Three of these slide in a lathe chuck and carry its exchangeable top jaws; 1,200 a year. Sizes are from the chuck's axis and face, with the jaw open.
- Guide: slot 31 wide, widening to 50 between depths 20 and 34, with a 2 mm chamfer on the edges where it widens at depth 20. Behind it is a 14 mm slot to depth 59 and radius 78, its edges chamfered 1.2 mm at depth 34.
- Drive: a plunger of radius 49 with a T-slot leaning 12 degrees, floor at radius 30.5 at depth 23, head space 26.8 x 7, neck 12.4, the lips' inner edges chamfered 2 mm. It moves back 15 mm.
- Boring stop: a scroll cam on a sleeve's flange, depths 4.1 to 12.9, catches the jaw after 0.5 mm of travel at the first tick of its dial, and 0.1 mm later at each further tick of 3.6 degrees. At the first tick its radius under the jaw is 40.25, about a point 1.6 mm beside the axis. Behind it is a journal of radius 28.5.
- Top jaw: serrations 1.5 x 60 degrees, and a T-nut with an 11.95 tongue and a 17.5 x 7.5 foot.
- Load: 19.1 kN, 16 mm in front of the face, two million times.
- Chips must stay out of the drive. Grease comes by gun from the rim.

Guides, wedge and stop all slide or land under 19.1 kN, so the jaw is milled from a 16MnCr5 block, case-hardened, and ground on its working faces.

The flanges are 49 wide. Grip tilts the jaw onto their inner ends, so their roots are R2 and their fronts fall away there. Behind them a hook leans at 12 degrees: a 24 x 7 head on a 12 mm rib, with R2 roots and a chamfered tip that finds the plunger's slot.

The inner end has a 12 mm pad ground to the cam's curve at the first tick. A 5 mm gap splits it where the T-slot comes within 1 mm, which leaves 7 x 8.8 = 62 mm² and 310 MPa at that tick. At each further tick the cam's radius is 0.1 mm less, so it bears more on one half, beside the gap; even that half alone, 3.5 x 8.8 = 31 mm², would see 620 MPa, which a hardened face bears. Below the pad a step reaches in to radius 32, under the cam, and shuts out chips. The T-slot is blind, so that the pad keeps its two halves.

The nipple's hole is sunk in the outer end. Drillings lead from it to the flanges, the neck and the head.

CAD program (CadQuery, mm):

```python
"""Master jaw."""

import math
import cadquery as cq

LEAD_IN = 0.5
PLAY = 0.04  # of the ground sliding fits; it comes off the inner piece
RELIEF_DEPTH = 0.3
TICK_W, TICK_DEPTH = 0.6, 0.28  # engraved with a 90 degree point
DRILL_POINT = 140
PITCH = {4: 0.7, 5: 0.8, 6: 1, 8: 1.25, 10: 1.5}
TAP_DRILL = {4: 3.3, 5: 4.2, 6: 5, 8: 6.8, 10: 8.5}
WEDGE_ANGLE = 12
WEDGE_SLOPE = math.tan(math.radians(WEDGE_ANGLE))
LEDGE_DEPTH = 23
GUIDE_W = 31
FLANGE_SLOT_W = 50
FLANGE_FRONT = 20
FLANGE_BACK = 34
SERRATION, SERRATION_ANGLE, SERRATION_LAND = 1.5, 60, 0.3
SERRATION_DEPTH = (SERRATION - SERRATION_LAND) / 2 / math.tan(math.radians(SERRATION_ANGLE / 2))
TONGUE_W = 12
CREST = 1  # above the face
JAW_END, JAW_CORNER = 88.5, 0.8
MASTER_TEETH = 34
INDEX_TOOTH, INDEX_L = 11, 3  # from the outer end; the line on its side is read against the stroke mark
PAD_W, PAD_GAP = 12, 5  # the ground arc that lands on the scroll, and the gap where the T-slot's end opens it
PAD_FILLET = 2  # rounds the roots of the pad's two halves: in the gap, and in a groove along their foot, both as deep as the T-slot
FLANGE_W, FLANGE_BEVEL, FLANGE_CHAMFER = 49, 20, 0.7
FLANGE_START, FLANGE_RELIEF_W, FLANGE_FILLET = 52.5, 6.5, 2  # a round wheel relief at the flanges' roots
FLANGE_LEAD_R, FLANGE_LEAD_L, FLANGE_LEAD = 54, 6, 1.2  # their fronts fall away at the inner end, so that the tilting jaw bears short of where the roots run out
STEP_R, STEP_DEPTH = 32, 13.3  # reaches under the sleeve's flange, and shuts the chips out of the wedge
T_SLOT_W, T_SLOT_LIP, T_SLOT_FLOOR = 18.5, 7, 16.5
NECK_END_R = 47.4  # centre of the T-slot's blind end; the soft jaw can be set 4 serrations inward
UNDERCUT_END, UNDERCUT_CORNER = 42.75, 7  # it takes the T-nut's shoulders beside the inner screw
HEAD_W, HEAD_T, RIB_W, HOOK_DEPTH, HOOK_CHAMFER = 24, 7, 12, 58, 1  # the wedge hook
RIB_TIP, RIB_FOOT, RIB_FILLET, RIB_END = 48, 68, 14, 75
GROOVE_DEPTH, GROOVE_FILLET, SHOULDER_FILLET, ROOT_FILLET = 19, 3.2, 9, 2  # room for the plunger's lips
NIPPLE_DEPTH, NIPPLE_BORE_D, NIPPLE_BORE_L, NIPPLE_TAPPED = 23, 16, 13, 7.5
GREASE_WAY_D, GREASE_WAY_END, GREASE_D = 4, 48, 2.5
WELL_FROM, WELL_TO, WELL_Y, WELL_W, WELL_FLOOR = 64, 74, 16, 11, 25  # two wells in the sole, which also lighten the jaw
GREASE_GUIDE_R, GREASE_FLANGE_Y, GREASE_RISER_Y, GREASE_NECK_DEPTH = 69, 20, 12.4, 10  # from each well to the flange's front and the neck's side
GREASE_GROOVE_FROM, GREASE_GROOVE_TO, GREASE_GROOVE_DEPTH = 60, 79, 0.6
GREASE_WEDGE_DEPTH, GREASE_CROSS_W, GREASE_CROSS_DEPTH, GREASE_EAR_Y, GREASE_EAR_D = 43.5, 2, 1, 10, 1.5  # to the head's inner face, across it, and through both ears
WEDGE_R = 30.5
DIAL_STEP = 3.6
BORING_LEAST, BORING_STEP = 0.5, 0.1  # jaw travel at the first tick, and from tick to tick
RAMP_R = 40.25
RAMP_OFFSET = BORING_STEP / math.radians(DIAL_STEP)  # the radius of its base circle
GREASE_NIPPLE_D = 6  # thread, major diameter


def polar(r, angle):
    return r * math.cos(math.radians(angle)), r * math.sin(math.radians(angle))


INDEX_R = JAW_END - (INDEX_TOOTH - 0.5) * SERRATION


def wedge_r(depth, above=0):
    """The radius of the floor of the plunger's T-slot at that depth, or of a face that far above the floor, with the jaws open."""
    return WEDGE_R + (depth - LEDGE_DEPTH) * WEDGE_SLOPE + above / math.cos(math.radians(WEDGE_ANGLE))


def drilled_depth(m, tapped):
    """The full diameter of a blind tap hole runs three pitches past the thread."""
    return tapped + 3 * PITCH[m]


def hole(plane, *steps, mouth=0, point=180):
    """The cutter for a hole down from the plane, in steps of (diameter, depth), with a chamfered mouth and a point of that angle."""
    r = steps[0][0] / 2
    outline, top = [(0, 0), (r + mouth, 0)] if mouth else [(0, 0)], mouth
    for d, depth in steps:
        outline += [(d / 2, -top), (d / 2, -depth)]
        top = depth
    outline.append((0, -top - steps[-1][0] / 2 * math.tan(math.radians(90 - point / 2))))
    cutter = cq.Workplane("XZ").polyline(outline).close().revolve(360, (0, 0, 0), (0, 1, 0))
    return cq.Workplane(obj=cutter.val().moved(cq.Location(plane)))


def drilling(start, end, d):
    """The cutter for a drilled way between two points."""
    start, end = cq.Vector(start), cq.Vector(end)
    return hole(cq.Plane(origin=start, normal=start - end), (d, (end - start).Length), point=118)


def tick(plane, start, end, width=TICK_W):
    """The cutter for an engraved line in the plane."""
    (x0, y0), (x1, y1) = start, end
    return (
        cq.Workplane(plane)
        .pushPoints([((x0 + x1) / 2, (y0 + y1) / 2)])
        .slot2D(math.hypot(x1 - x0, y1 - y0) + width, width, math.degrees(math.atan2(y1 - y0, x1 - x0)))
        .extrude((TICK_W - width) / 2 - TICK_DEPTH, taper=45)
    )


def pad_angle(y):
    """The direction of the pad's normal, that far beside the jaw's middle."""
    return math.degrees(math.asin((y - RAMP_OFFSET) / RAMP_R))


def pad_point(angle, stock=0, along=0):
    """A point of the pad, which has the scroll's curve at the first tick; or one that far along its tangent."""
    (x, y), (dx, dy) = polar(RAMP_R - stock, angle), polar(along, angle + 90)
    return BORING_LEAST + x + dx, RAMP_OFFSET + y + dy


def pad_groove_points(stock):
    """A side of the groove along the pad's foot: a tangent from beside the jaw, an arc by three points, and a tangent."""
    low, high = pad_angle(-PAD_W / 2), pad_angle(PAD_W / 2)
    return [pad_point(low, stock, -GUIDE_W / 2), *[pad_point(a, stock) for a in (low, pad_angle(0), high)], pad_point(high, stock, GUIDE_W / 2)]


def flange_points():
    neck, flange = (GUIDE_W - PLAY) / 2 - JAW_CORNER, FLANGE_W / 2
    bevel = JAW_END - (flange - neck) * math.tan(math.radians(FLANGE_BEVEL))
    return [(STEP_R, flange), (bevel, flange), (JAW_END, neck), (JAW_END, -neck), (bevel, -flange), (STEP_R, -flange)]


def bevel_lines():
    """The front edges of the flanges' bevels; their chamfers run out short of the neck"""
    slope = math.tan(math.radians(FLANGE_BEVEL))
    x, y = flange_points()[2]
    return [[(x - (at - y) * slope, way * at) for at in (GUIDE_W / 2 + FLANGE_FILLET + FLANGE_CHAMFER, FLANGE_SLOT_W / 2)] for way in (-1, 1)]


def lead_points():
    """The slope at the inner end of a flange's front, (radius, z), from the air over the flange to the jaw's inner end."""
    front = FLANGE_FRONT + PLAY / 2
    return [(FLANGE_LEAD_R + FLANGE_LEAD_L, FLANGE_LEAD - front), (FLANGE_LEAD_R - FLANGE_LEAD_L, -FLANGE_LEAD - front), (STEP_R - FLANGE_LEAD_L, -FLANGE_LEAD - front)]


def edge_at(x, y, z):
    return cq.selectors.NearestToPointSelector((x, y, z))


def wedge_hook():
    """The hook, with the rib that ties it to the jaw."""
    back, inner = FLANGE_BACK - PLAY / 2, PLAY / 2
    knee = LEDGE_DEPTH + (STEP_R - wedge_r(LEDGE_DEPTH, inner)) / WEDGE_SLOPE
    tip = wedge_r(HOOK_DEPTH, inner)
    return (
        cq.Workplane("XZ", origin=(0, HEAD_W / 2, 0))
        .polyline([(STEP_R, -STEP_DEPTH), (STEP_R, -knee), (tip, -HOOK_DEPTH), (RIB_TIP, -HOOK_DEPTH),
                   (RIB_FOOT, -back), (RIB_END, -back), (RIB_END, -STEP_DEPTH)])
        .close()
        .extrude(HEAD_W)
        .edges(edge_at(RIB_FOOT, 0, -back)).fillet(RIB_FILLET)
        .edges(edge_at(tip, 0, -HOOK_DEPTH)).chamfer(HOOK_CHAMFER)
    )


def hook_grooves():
    """What is cut from each side of the hook: it leaves the head, on which the plunger's lips pull, with a lead-in at its tip."""
    outer, back, end = HEAD_T - PLAY / 2, FLANGE_BACK - PLAY / 2, HOOK_DEPTH + HEAD_T
    lead = HOOK_DEPTH - HOOK_CHAMFER
    middle = -(HEAD_W + RIB_W) / 4
    return (
        cq.Workplane("XZ", origin=(0, -RIB_W / 2, 0))
        .polyline([(FLANGE_START, -GROOVE_DEPTH), (wedge_r(GROOVE_DEPTH, outer), -GROOVE_DEPTH), (wedge_r(lead, outer), -lead),
                   (wedge_r(lead, outer) - (end - lead) * math.tan(math.radians(45 - WEDGE_ANGLE)), -end),
                   (JAW_END, -end), (JAW_END, -back), (FLANGE_START, -back)])
        .close()
        .extrude((HEAD_W - RIB_W) / 2)
        .edges(edge_at(wedge_r(GROOVE_DEPTH, outer), middle, -GROOVE_DEPTH)).fillet(GROOVE_FILLET)
        .edges(edge_at(FLANGE_START, middle, -GROOVE_DEPTH)).fillet(SHOULDER_FILLET)
        .edges(">Y").fillet(ROOT_FILLET)
        .mirror("XZ", union=True)
    )


def head_plane():
    """On the head's inner face, where the grease comes out; z points out of the metal, and x across the jaw."""
    return cq.Plane((wedge_r(GREASE_WEDGE_DEPTH, PLAY / 2), 0, -GREASE_WEDGE_DEPTH), (0, 1, 0), (-1, 0, -WEDGE_SLOPE))


def grease_drillings():
    """Start, end and diameter of the ways that branch from the main one."""
    head, r = head_plane(), GREASE_GUIDE_R
    feed = cq.Vector(GREASE_WAY_END + GREASE_D, 0, -NIPPLE_DEPTH)
    ways = [(head.origin + (head.origin - feed).normalized() * GREASE_D, feed, GREASE_D)]
    for side in (-1, 1):
        ways += [
            ((WELL_FROM, side * WELL_Y, -FLANGE_BACK), (WELL_FROM, 0, -NIPPLE_DEPTH), GREASE_D),
            ((r, side * GREASE_FLANGE_Y, 1 - FLANGE_FRONT), (r, side * GREASE_FLANGE_Y, -WELL_FLOOR - 1), GREASE_D),
            ((r, side * GREASE_RISER_Y, -WELL_FLOOR), (r, side * GREASE_RISER_Y, GREASE_D - GREASE_NECK_DEPTH), GREASE_D),
            ((r, side * GUIDE_W / 2, -GREASE_NECK_DEPTH), (r, side * GREASE_RISER_Y, -GREASE_NECK_DEPTH), GREASE_D),
            (head.toWorldCoords((side * GREASE_EAR_Y, 0, 0)), head.toWorldCoords((side * GREASE_EAR_Y, 0, -HEAD_T - 1)), GREASE_EAR_D),
        ]
    return ways


half, front, back = (GUIDE_W - PLAY) / 2, FLANGE_FRONT + PLAY / 2, FLANGE_BACK - PLAY / 2

lead, top = lead_points(), FLANGE_RELIEF_W - FLANGE_FILLET - front
lead_cut = (
    cq.Workplane("XZ", origin=(0, RELIEF_DEPTH - half, 0))
    .polyline([*reversed(lead), (lead[0][0], top), (lead[-1][0], top)])
    .close()
    .extrude(FLANGE_W / 2)
    .edges(">Y").sort(lambda e: e.Center().z)[:2].fillet(FLANGE_FILLET)
    .mirror("XZ", union=True)
)

outer, inner = pad_groove_points(0), pad_groove_points(PAD_GAP)
pad_groove = (
    cq.Workplane("XY", origin=(0, 0, -STEP_DEPTH))
    .moveTo(*outer[0]).lineTo(*outer[1])
    .threePointArc(outer[2], outer[3])
    .lineTo(*outer[4]).lineTo(*inner[4]).lineTo(*inner[3])
    .threePointArc(inner[2], inner[1])
    .lineTo(*inner[0])
    .close()
    .extrude(STEP_DEPTH - T_SLOT_FLOOR)
    .edges("<Z").fillet(PAD_FILLET)
)

# Neck and guide flanges
# From the pad the inner end runs out along two tangents, clear of the scroll
low, high = pad_angle(-PAD_W / 2), pad_angle(PAD_W / 2)
scroll_clearance = (
    cq.Workplane("XY", origin=(0, 0, CREST))
    .moveTo(*pad_point(low))
    .threePointArc(pad_point(0), pad_point(high))
    .lineTo(*pad_point(high, 0, GUIDE_W))
    .lineTo(0, 0)
    .lineTo(*pad_point(low, 0, -GUIDE_W))
    .close()
    .extrude(-CREST - front)
)
step = cq.Workplane("XY", origin=(STEP_R, 0, -front)).box(
    FLANGE_START - STEP_R, 2 * half, front - STEP_DEPTH, centered=(False, True, False)
)
flanges = (
    cq.Workplane("XY", origin=(0, 0, -back))
    .polyline(flange_points())
    .close()
    .extrude(back - front + FLANGE_FILLET)
)
relief = (
    cq.Workplane("YZ")
    .pushPoints([(way * (half - RELIEF_DEPTH + FLANGE_W / 2), FLANGE_RELIEF_W / 2 - front) for way in (-1, 1)])
    .rect(FLANGE_W, FLANGE_RELIEF_W)
    .extrude(JAW_END)
    .edges("|X").fillet(FLANGE_FILLET)
)
jaw = (
    cq.Workplane("XY", origin=(STEP_R, 0, -front))
    .box(JAW_END - STEP_R, 2 * half, CREST + front, centered=(False, True, False))
    .edges("|Z and >X").chamfer(JAW_CORNER)
    .cut(scroll_clearance)
    .union(step)
    .union(flanges)
    .cut(relief)
    .edges("(|X and (<Y or >Y)) or (<Z and (not <X))").chamfer(FLANGE_CHAMFER)
)
for line in bevel_lines():
    jaw = jaw.cut(tick(cq.Plane((0, 0, -front), (1, 0, 0), (0, 0, 1)), *line, 2 * FLANGE_CHAMFER))
shoulder = (
    cq.Workplane("XZ", origin=(0, FLANGE_W, 0))
    .moveTo(0, -GROOVE_DEPTH)
    .lineTo(FLANGE_START - SHOULDER_FILLET, -GROOVE_DEPTH)
    .tangentArcPoint((FLANGE_START, -GROOVE_DEPTH - SHOULDER_FILLET), relative=False)
    .lineTo(FLANGE_START, -GROOVE_DEPTH - HOOK_DEPTH)
    .lineTo(0, -GROOVE_DEPTH - HOOK_DEPTH)
    .close()
    .extrude(2 * FLANGE_W)
)
jaw = jaw.cut(lead_cut).cut(shoulder)

# Wedge hook
jaw = jaw.union(wedge_hook()).cut(hook_grooves())

# The pad's groove and gap
gap_start = pad_point(pad_angle(0), PAD_GAP / 2)[0]
pad_gap = (
    cq.Workplane("YZ", origin=(gap_start, 0, 0))
    .rect(PAD_GAP, 2 * T_SLOT_FLOOR)
    .extrude(NECK_END_R - gap_start)
    .edges("|X").fillet(PAD_FILLET)
)
jaw = jaw.cut(pad_groove).cut(pad_gap)

# T-slot, serrations and index line
t_slot = (
    cq.Workplane("XY", origin=(JAW_END, 0, CREST))
    .slot2D(2 * (JAW_END - NECK_END_R) + TONGUE_W, TONGUE_W)
    .extrude(-CREST - T_SLOT_FLOOR)
)
undercut = (
    cq.Workplane("XY", origin=(JAW_END, 0, -T_SLOT_LIP))
    .rect(2 * (JAW_END - UNDERCUT_END), T_SLOT_W)
    .extrude(T_SLOT_LIP - T_SLOT_FLOOR)
    .edges("|Z").fillet(UNDERCUT_CORNER)
)
teeth = cq.Workplane("XZ", origin=(0, GUIDE_W, 0))
for k in range(MASTER_TEETH):
    x, half_groove = JAW_END - k * SERRATION, (SERRATION - SERRATION_LAND) / 2
    teeth = teeth.polyline([(x - half_groove, CREST), (x, CREST - SERRATION_DEPTH), (x + half_groove, CREST)]).close()
teeth = teeth.extrude(2 * GUIDE_W)
index = tick(cq.Plane((0, half, 0), (1, 0, 0), (0, 1, 0)), (INDEX_R, -CREST - TICK_W), (INDEX_R, INDEX_L))
jaw = jaw.cut(t_slot).cut(undercut).cut(teeth).cut(index)

# Grease: nipple, main way, wells, branches, and the grooves on flanges, neck and head
jaw_end = cq.Plane((JAW_END, 0, -NIPPLE_DEPTH), (0, 1, 0), (1, 0, 0))
nipple_hole = hole(jaw_end, (NIPPLE_BORE_D, NIPPLE_BORE_L), (GREASE_NIPPLE_D, NIPPLE_BORE_L + NIPPLE_TAPPED),
                   (TAP_DRILL[GREASE_NIPPLE_D], NIPPLE_BORE_L + drilled_depth(GREASE_NIPPLE_D, NIPPLE_TAPPED)), mouth=LEAD_IN, point=DRILL_POINT)
grease_way = hole(jaw_end, (GREASE_WAY_D, JAW_END - GREASE_WAY_END), point=DRILL_POINT)
wells = (
    cq.Workplane("XY", origin=(0, 0, -WELL_FLOOR))
    .pushPoints([((WELL_FROM + WELL_TO) / 2, way * WELL_Y) for way in (-1, 1)])
    .slot2D(WELL_TO - WELL_FROM + WELL_W, WELL_W)
    .extrude(WELL_FLOOR - FLANGE_BACK)
)
jaw = jaw.cut(nipple_hole).cut(grease_way).cut(wells)
for way in grease_drillings():
    jaw = jaw.cut(drilling(*way))
middle = (GREASE_GROOVE_FROM + GREASE_GROOVE_TO) / 2
for way in (-1, 1):
    for face in (cq.Plane((middle, way * GREASE_FLANGE_Y, -front), (1, 0, 0), (0, 0, 1)),
                 cq.Plane((middle, way * half, -GREASE_NECK_DEPTH), (1, 0, 0), (0, way, 0))):
        jaw = jaw.cut(
            cq.Workplane(face)
            .slot2D(GREASE_GROOVE_TO - GREASE_GROOVE_FROM + GREASE_D, GREASE_D)
            .extrude(-GREASE_GROOVE_DEPTH)
        )
jaw = jaw.cut(
    cq.Workplane(head_plane())
    .slot2D(2 * GREASE_EAR_Y + GREASE_CROSS_W, GREASE_CROSS_W)
    .extrude(-GREASE_CROSS_DEPTH)
)

result = jaw
```
